This is the lower arm of a spraying robot, 24 a year, working in glaze mist: it rocks 35° each way on a 35 mm shaft and carries a 70 mm wide forearm on a parallel axis 710 mm above. From the shaft's middle (x sideways, y forwards, z up), its supports start at x ±108; two 55 × 13 mm forearm bearings lie at x ±49 to ±62; a cylinder with 60 mm square end blocks leans in from behind to a 16 mm pin at y −15, z 510, in a 20.4 mm fork, pushes with 5.6 kN and turns the arm with up to 830 N m, and its pin is drawn sideways; an oil block on the cylinder crosses behind the right column, and at 35° forwards its lower front edge lies at y −104, z 8 in the arm's own axes; and springs pull 1.3 kN each at x ±125, y −26, z 650. Rubber pads at x ±63, y ±88, z −90 end the swing, and two 38 × 44 mm pads on this part must stop the forearm 38° above and 42° below square, the upper stop against 600 N m from the forearm's own cylinder.

The cylinder has to lean into the arm, so the arm is two columns 88 mm apart, which leaves 14 mm on each side of its blocks. A356 keeps the swinging mass low. Sand casting gives columns, hub and lug in one piece, with one core between the columns.

Each column is a channel 38 × 92 mm, with a 12 mm web and 10 mm rims. Stress is no issue in the columns: 830 N m is 1,169 N at the forearm's axis, or 234 N m at the pin, about 3 MPa. The saddle bears more: at the upper stop, 600 N m at 112 mm is 5.4 kN on the rear pad, which bends the saddle's 44 × 27 mm root with about 270 N m, or 50 MPa; the same 600 N m bends the two columns at about 8 MPa. A356 in the T6 temper yields at about 140 MPa or more, so the casting must be T6. The bearings and sound casting set the sizes.

A 16 mm front web joins the columns and carries the pin's lug on a gusset. Holes of 29 mm through both columns let the pin out. Heels at the foot land on the rubber pads at about 36°, and a saddle below the forearm holds the other two pads at their angles.

The right column's rear heel is cut away behind y −91 down to z −4, and its pocket ends at y −81. A whole heel, like the other three, would clear the cylinder's oil block by only 0.3 mm at 35° forwards, less than a sand casting's tolerance, and just past 35° it would strike the block, before the front heels reach their pads. The cut leaves 3 mm even at 40°, with the rubber squeezed by 6 mm under the cylinder's full push. What is left of the heel is solid and 31 mm deep, and bears its half of 830 N m at about 20 MPa.

The forward stop still waits for the oil block. At about 34° forwards the block's tall outer part strikes the hanger that holds the right spring's lower end, before the front heels land. The block's designer is asked to set that part and its hoses 28 mm further back from the cylinder, which leaves 5 mm to the spring at 40°. Until then the arm must not be driven past 33° forwards.

Each pair of bearing or shaft seats is bored from one side, behind a 20 mm relief, so both lie in line.

The part in CadQuery (millimetres):

```python
"""Upright. Each pair of seats is bored in line from one side, behind a relief."""

import math
import cadquery as cq

UPRIGHT_L = 710
SHAFT_Z = 76
LEAN_POSE = 2
ELBOW_SWING = 40
SEAT = 0.02
LEAD = 0.5
DRAFT = 1.2
THREADS = {"M5": (5, 0.8, 4.2, 5.5), "M6": (6, 1, 5, 6.6), "M8": (8, 1.25, 6.8, 9)}
SHOULDER_BEARING = (35, 62, 18)
PAD = (38, 44, 10)
COLUMN_IN, COLUMN_OUT, COLUMN_HALF, COLUMN_WALL, COLUMN_RIM = 44, 82, 46, 12, 10
HEEL = [(COLUMN_HALF, 50), (125, -8), (125, -22), (40, -55)]
CUT_HEEL = [(COLUMN_HALF, 50), (91, 17), (91, -4), (125, -4), (125, -22), (40, -55)]  # the right column's rear heel, clear of the cylinder's oil block
HUB_D, WEB_Z, SHOULDER_LUG, CLIP_Z = 64, (250, 580), (-15, 510), 312
GUSSET_Z, WEB_T, RELIEF = (460, 565), 16, 20
ELBOW_BEARING = (30, 55, 13)
ELBOW_CAP_PCD = 72
HUB_PIN = (8, 60)
HUB_PLAY = 0.03
SADDLE_HALF, SADDLE_T, SADDLE_Z, ELBOW_PADS_Y = 22, 18, -68, (72, -112)  # the elbow's stops: down and up, along the forearm
CABLE_CLIPS_Z, CABLE_CLIP_Y = (160, 300), -8
SPRING_PIN = (-26, 650)
HANG_SCREWS_Z = (596, 622)
BUSH_D = 20
EYE_T = 20
EYE_R = 20
KNOB_NECK = 26
ARM_H = 106
ROOT_KEEL = 8
SIDES = (-1, 1)


def polar(radius, angle):
    return radius * math.cos(math.radians(angle)), radius * math.sin(math.radians(angle))


def ring(pcd, count, start=0):
    return [polar(pcd / 2, start + 360 * k / count) for k in range(count)]


def block(xs, ys, zs):
    size = [abs(b - a) for a, b in (xs, ys, zs)]
    return cq.Workplane("XY").box(*size).translate((sum(xs) / 2, sum(ys) / 2, sum(zs) / 2))


def turned_hole(side, y, z, profile):
    """A stepped hole from a column's outer face; profile is (depth, radius) from axis to axis."""
    return (
        cq.Workplane("XY", origin=(side * COLUMN_OUT, y, z))
        .polyline([(-side * depth, radius) for depth, radius in profile])
        .close()
        .revolve(360, (0, 0, 0), (1, 0, 0))
    )


def relief(side, z, d):
    return turned_hole(side, 0, z, [(0, 0), (0, d / 2 + LEAD), (LEAD, d / 2), (RELIEF, d / 2), (RELIEF, 0)])


def blind_tap(side, y, z, size, depth):
    d, pitch, core, _ = THREADS[size]
    end = depth + 2 * pitch
    return turned_hole(side, y, z, [(0, 0), (0, d / 2), (depth, d / 2), (depth, core / 2), (end, core / 2), (end + 0.3 * core, 0)])


COLUMN_MID = (COLUMN_IN + COLUMN_OUT) / 2
COLUMN_SEAT, COLUMN_SCREWS = COLUMN_HALF - 2, [(side * (COLUMN_MID - 3), CLIP_Z) for side in SIDES]
HANG_SCREWS = [(SPRING_PIN[0], z) for z in HANG_SCREWS_Z]
ROOT_LOW = SHAFT_Z - ARM_H / 2
ELBOW_PADS = [
    cq.Location((0, 0, 0), (1, 0, 0), side * ELBOW_SWING - LEAN_POSE) * cq.Location((0, y, z - PAD[2]))
    for side, y, z in zip(SIDES, ELBOW_PADS_Y, (ROOT_KEEL, ROOT_LOW))
]


def column_outline(cut=False):
    """The heel toward the plane's -X can be cut."""
    other = CUT_HEEL if cut else HEEL
    wire = (
        cq.Workplane("XY")
        .moveTo(COLUMN_HALF, UPRIGHT_L)
        .threePointArc((0, UPRIGHT_L + COLUMN_HALF), (-COLUMN_HALF, UPRIGHT_L))
        .polyline([(-y, z) for y, z in other] + HEEL[::-1], includeCurrent=True)
        .close()
        .val()
    )
    return cq.Sketch().face(wire).vertices("not >Y").fillet(8)


def column_pockets(cut=False):
    half, lug_z = COLUMN_HALF - COLUMN_RIM, SHOULDER_LUG[1]
    side = [(half, lug_z - 24), (half, 45), (102, -4), (102, -20), (38, -44)]
    other = [*side[:2], (81, 12), (81, -28), side[-1]] if cut else side  # it ends a rim's width before the cut
    points = [(-y, z) for y, z in other] + side[::-1]
    low, high = lug_z + 24, UPRIGHT_L + SADDLE_Z
    return (
        cq.Sketch()
        .polygon(points + points[:1])
        .push([(0, (low + high) / 2)])
        .rect(2 * half, high - low)
        .reset()
        .vertices()
        .fillet(6)
    )


def saddle_outline():
    """It carries the elbow's two stop pads; its origin is the elbow."""
    half, (down, up) = PAD[1] / 2, ELBOW_PADS

    def on(pad, y, z):
        return tuple((pad * cq.Location((0, y, z))).toTuple()[0][1:])

    return [
        on(down, half, -SADDLE_T), on(down, half, 0), on(down, -half, 0),
        on(up, half, 0), on(up, -half, 0), on(up, -half, -SADDLE_T),
        (-COLUMN_HALF, SADDLE_Z), (COLUMN_HALF - COLUMN_RIM, SADDLE_Z),
    ]


def column(side):
    inside = cq.Plane(origin=(side * COLUMN_IN, 0, 0), xDir=(0, side, 0), normal=(side, 0, 0))
    pockets = (
        cq.Workplane(inside)
        .placeSketch(column_pockets(side > 0))
        .extrude(COLUMN_OUT - COLUMN_IN - COLUMN_WALL, taper=2 * DRAFT)
    )
    return (
        cq.Workplane(inside)
        .placeSketch(column_outline(side > 0))
        .extrude(COLUMN_OUT - COLUMN_IN, taper=DRAFT)
        .cut(pockets)
        .edges()
        .filter(lambda edge: abs(edge.Center().x - side * (COLUMN_OUT - COLUMN_WALL)) < 0.01)
        .fillet(3)
    )


def upright_casting():
    """Two channel columns, joined by the hub, the front web with its gusseted lug, and the saddle."""
    casting = cq.Workplane("YZ").circle(HUB_D / 2).extrude(COLUMN_OUT, both=True)
    for side in SIDES:
        casting = casting.union(column(side))
    web = block((-COLUMN_IN, COLUMN_IN), (COLUMN_HALF - WEB_T, COLUMN_HALF), WEB_Z)
    lug = cq.Workplane("YZ").center(*SHOULDER_LUG).circle(EYE_R).extrude(EYE_T / 2 - 1, both=True)
    lug_points = [(SHOULDER_LUG[0] + y, SHOULDER_LUG[1] + z) for y, z in (polar(EYE_R, a) for a in (120, 240))]
    gusset = (
        cq.Workplane("YZ")
        .polyline([(COLUMN_HALF - WEB_T, z) for z in GUSSET_Z] + lug_points)
        .close()
        .extrude(EYE_T / 2 - 1, both=True)
    )
    saddle = (
        cq.Workplane("YZ", origin=(0, 0, UPRIGHT_L))
        .polyline(saddle_outline())
        .close()
        .extrude(SADDLE_HALF, both=True)
    )
    bridge = block(
        (-COLUMN_IN, COLUMN_IN),
        (COLUMN_RIM - COLUMN_HALF, COLUMN_HALF - COLUMN_RIM),
        (UPRIGHT_L + SADDLE_Z, UPRIGHT_L - COLUMN_HALF),
    )
    return casting.union(web).union(lug.union(gusset)).union(saddle).union(bridge)


upright = upright_casting()
for side in SIDES:
    face = cq.Workplane("YZ", origin=(side * COLUMN_OUT, 0, 0))
    for z, d in ((0, SHOULDER_BEARING[0]), (UPRIGHT_L, ELBOW_BEARING[1])):
        upright = upright.cut(relief(side, z, d + 0.5))
    upright = upright.cut(face.pushPoints(HANG_SCREWS).circle(THREADS["M8"][0] / 2).extrude(-side * COLUMN_WALL))
    for y, z in ring(ELBOW_CAP_PCD, 4, 45):
        upright = upright.cut(blind_tap(side, y, UPRIGHT_L + z, "M5", 12))
    upright = upright.cut(
        face.pushPoints([SHOULDER_LUG]).circle((KNOB_NECK + 3) / 2).extrude(-side * (COLUMN_OUT - COLUMN_IN))
    )

for (y, z), d, half in (
    ((0, 0), SHOULDER_BEARING[0] + SEAT + HUB_PLAY, COLUMN_OUT - RELIEF),
    ((0, UPRIGHT_L), ELBOW_BEARING[1] - SEAT, COLUMN_OUT - RELIEF),
    (SHOULDER_LUG, BUSH_D, EYE_T / 2),
):
    upright = upright.cut(cq.Workplane("YZ", origin=(0, y, z)).circle(d / 2).extrude(half, both=True))

upright = upright.cut(cq.Workplane("XZ").circle(HUB_PIN[0] / 2).extrude(HUB_D / 2, both=True))
upright = upright.cut(
    cq.Workplane("YZ", origin=(COLUMN_OUT, 0, 0))
    .pushPoints([(CABLE_CLIP_Y, z) for z in CABLE_CLIPS_Z])
    .circle(THREADS["M5"][3] / 2)
    .extrude(-COLUMN_WALL)
)
for side in SIDES:  # milled flats
    upright = upright.cut(
        cq.Workplane("XY")
        .box(COLUMN_OUT - COLUMN_IN, 30, 32)
        .edges("|X")
        .fillet(10)
        .translate((side * COLUMN_MID, -COLUMN_SEAT - 15, CLIP_Z))
    )
upright = upright.cut(
    cq.Workplane("XZ", origin=(0, -COLUMN_SEAT, 0))
    .pushPoints(COLUMN_SCREWS)
    .circle(THREADS["M6"][0] / 2)
    .extrude(-(COLUMN_RIM + 1))
)

result = upright
```
